The main beams of a heavy transport vehicle are closed steel boxes. Loads hang beside them and try to push the box out of square. This part sits inside and holds the shape.

- The two side walls are 111 mm apart inside. The height from the deck's underside to the bottom plate is 188 mm.
- Fillet welds run along the box's two inner corners at the deck and must pass without interruption. The bottom plate goes on last and is welded to the side walls from outside.
- Worst case: a torque of 9 kN m enters the beam at one such part.
- The finished frame is heated for stress relief, so air must pass from one end of the beam to the other.
- It can't be reached again once the beam is closed.
- 640 a year.

The part has to turn a local torque into shear round the whole box, so it fills the section: a flat plate of 111 × 188 mm. S355 is strong enough and welds readily to the beam.

In 12 mm plate the shear is 9 kN m/(2 × 111 × 188 × 12 mm³) = 18 N/mm². Along the deck the cut corners leave 83 of the 111 mm, so it rises to 24 N/mm² there. That is low, which suits a part nobody can inspect later.

All four corners are cut off by 14 mm. The beam's long fillet welds pass through the two gaps at the deck, and the air passes through all four during stress relief. No separate vent hole is needed.

Laser cutting gives the outline and the corners in one operation. There is nothing to drill or bend.

CAD program (CadQuery, mm):

```python
"""Diaphragm. Drawn lying flat: y is the height above the floor, and the deck's underside is at y = 580."""

import cadquery as cq

HEIGHT = 600
DECK_T = 20
DECK_Z = HEIGHT - DECK_T
WALL_T = 12
BEAM_W = 135
BEAM_H = 200
BEAM_Z = DECK_Z - BEAM_H
WEB_Z, WEB_H = BEAM_Z + WALL_T, BEAM_H - WALL_T

result = (
    cq.Workplane("XY")
    .center(0, WEB_Z + WEB_H / 2)
    .rect(BEAM_W - 2 * WALL_T, WEB_H)
    .extrude(WALL_T)
    .edges("|Z")
    .chamfer(14)  # clears the webs' fillet welds, and vents the box
)
```
